- Stands between a robot leg's knee plate and the link that holds the thigh cuff.
- Datum: the plate's face. The link's face is parallel to it, 85 mm away.
- Two M8 screws, 30 mm apart fore and aft, run from the link through to threads in the plate. They are slackened to set the cuff.
- A cover lies between, with a window 52 mm fore and aft by 22 mm high, centred on the screws.
- A spastic thigh pushes the cuff fore and aft with 1,000 N, 196 mm from the plate and 47 mm above the screws.
- Patients and staff touch it; it is wiped with disinfectant.
- Yearly need: 80.

The push makes 1,000 × 0.196 = 196 N m at the plate, bending the post fore and aft. So its section should be long in that direction, and the cover's window allows it. I use 6061 flat bar, 50 × 20 mm, which leaves 1 mm all round.

With its two 9 mm holes the section has a modulus of about 7,200 mm³, so the stress is only 27 MPa. The size is there for the joint, not for strength. The 50 mm foot puts the loaded screw 40 mm from the edge on which the post tips, for a pull of about 4.9 kN.

The bar is sawn to 85 mm and drilled lengthwise. The long edges have a 2.5 mm radius for the hands that touch them.

The model, in build123d:

```python
"""Thigh cuff post."""

import math
from functools import cache
from build123d import *

POST_SCREWS = (-55, -25)
CUFFS = {"Thigh": (-250, 84, 85), "Calf": (-197, 70, 45)}  # centre's x, radius, length of the post


def rim(corners, inset=0.0):
    """The outline through corners (u, v, radius), each side moved inward by inset (one number, or one for each side)."""
    n = len(corners)
    insets = inset if isinstance(inset, list) else [inset] * n
    points = [Vector(c[0], c[1]) for c in corners]
    ways = [(points[(k + 1) % n] - points[k]).normalized() for k in range(n)]
    arcs = []
    for k, corner in enumerate(corners):
        a, b = ways[k - 1], ways[k]
        turn = math.atan2(a.cross(b).Z, a.dot(b))
        at = points[k] + (b * insets[k - 1] - a * insets[k]) / math.sin(turn)
        r = corner[2] if len(corner) > 2 else 0
        if r and not isinstance(inset, list):
            r = max(r - math.copysign(1, turn) * inset, 0.5)
        run = r * math.tan(abs(turn) / 2)
        arcs.append((at - a * run, at + (b - a).normalized() * r * (1 / math.cos(turn / 2) - 1), at + b * run, r))
    edges = []
    for k, (start, middle, end, r) in enumerate(arcs):
        if r:
            edges.append(Edge.make_three_point_arc(start, middle, end))
        line = arcs[(k + 1) % n][0] - end
        if line.dot(ways[k]) < -1e-6:
            raise ValueError(f"the radii at {corners[k]} leave no straight side")
        if line.length > 1e-6:
            edges.append(Edge.make_line(end, end + line))
    return Wire(edges)


def outline(corners, inset=0.0):
    return Face(rim(corners, inset))


def oblong(u0, u1, v0, v1, r=0):
    return [(u0, v0, r), (u1, v0, r), (u1, v1, r), (u0, v1, r)]


def at_z(z):
    return Plane((0, 0, z))


CLEAR = {3: 3.4, 4: 4.5, 5: 5.5, 6: 6.6, 8: 9, 10: 11, 12: 13.5}
FAR = 3000
DOWN = (Align.CENTER, Align.CENTER, Align.MAX)


def holes(plane, points, d, depth=None):
    """Holes right through, or blind below the plane."""
    with Locations(*[plane.offset(0 if depth else FAR / 2).location * Pos(*p) for p in points]):
        Cylinder(d / 2, depth or FAR, align=DOWN, mode=Mode.SUBTRACT)


def block(x0, x1, y0, y1, z0, z1, r=0):
    extrude(at_z(z0) * outline(oblong(x0, x1, y0, y1, r)), amount=z1 - z0)


def cuff_post(length):
    with BuildPart() as part:
        block(-25, 25, -10, 10, 0, length, 2.5)
        holes(Plane.XY, [(y - sum(POST_SCREWS) / 2, 0) for y in POST_SCREWS], CLEAR[8])
    return part.part


@cache
def make_thigh_cuff_post():
    return cuff_post(CUFFS["Thigh"][2])


result = make_thigh_cuff_post()
```
